Telescoping aluminium legs on a camping stove are locked by a hand-turned M6 screw. It goes through the outer tube's wall and presses on the inner tube. The wall is too thin to hold the thread, so we need a part that does.

- The outer tube's wall is 3 mm thick there, with a 9.0 mm reamed hole, 30 mm from the tube's open end.
- Inside, the sliding tube has a groove 13 mm wide facing the hole. Its floor is 2.5 mm from the wall's inner face.
- Outside, the screw's collar comes no closer than 7.2 mm to that same inner face.
- A plastic pad in the groove runs against this part at full extension and must be stopped by it.
- The user may tighten to 1 Nm, which pushes with about 830 N. The part must neither turn nor pull out.
- Wet, gritty use; 9,000 a year.

When the screw presses inward, its thread is pulled outward. So the part goes in from inside the tube, with a flange that bears on the inner face. A 12 mm flange round a 9 mm hole has about 50 mm² of bearing: 830 / 50 = 17 MPa on the aluminium.

The flange is 1.8 mm thick and passes along the 13 mm groove with 0.7 mm left above its floor. It also makes the end stop for the pad.

The barrel is knurled and 9.05 mm across, pressed into the 9.0 mm hole; the knurl resists turning. A 0.5 mm chamfer leads it in. It is 5.7 mm long, so it stands 2.7 mm out of the wall and stays 1.5 mm clear of the screw's collar. That gives 7.5 mm of M6 thread, against 3 mm in the bare wall.

It is turned from stainless 303, which machines freely and stands the wet, and is knurled, tapped and parted off in one chucking.

The part in FreeCAD (millimetres):

```python
"""Insert. M6 flange nut with a knurled barrel, pressed through the outer tube's wall from inside."""

import FreeCAD as App
import Part
from FreeCAD import Vector

THUMB_D = 6
INSERT_D, INSERT_TIGHT, INSERT_L, FLANGE_D, FLANGE_T = 9, 0.05, 5.7, 12, 1.8
EDGE = 0.5  # chamfer on turned pieces

BARREL_R = (INSERT_D + INSERT_TIGHT) / 2
INSERT_BARREL = [(BARREL_R - EDGE, INSERT_L), (BARREL_R, INSERT_L - EDGE), (BARREL_R, 0), (FLANGE_D / 2, 0)]
profile = [(THUMB_D / 2, INSERT_L), *INSERT_BARREL, (FLANGE_D / 2, -FLANGE_T), (THUMB_D / 2, -FLANGE_T)]

wire = Part.makePolygon([Vector(r, 0, z) for r, z in profile + profile[:1]])
result = Part.Face(wire).revolve(Vector(0, 0, 0), Vector(0, 0, 1), 360)
Part.show(result)
```
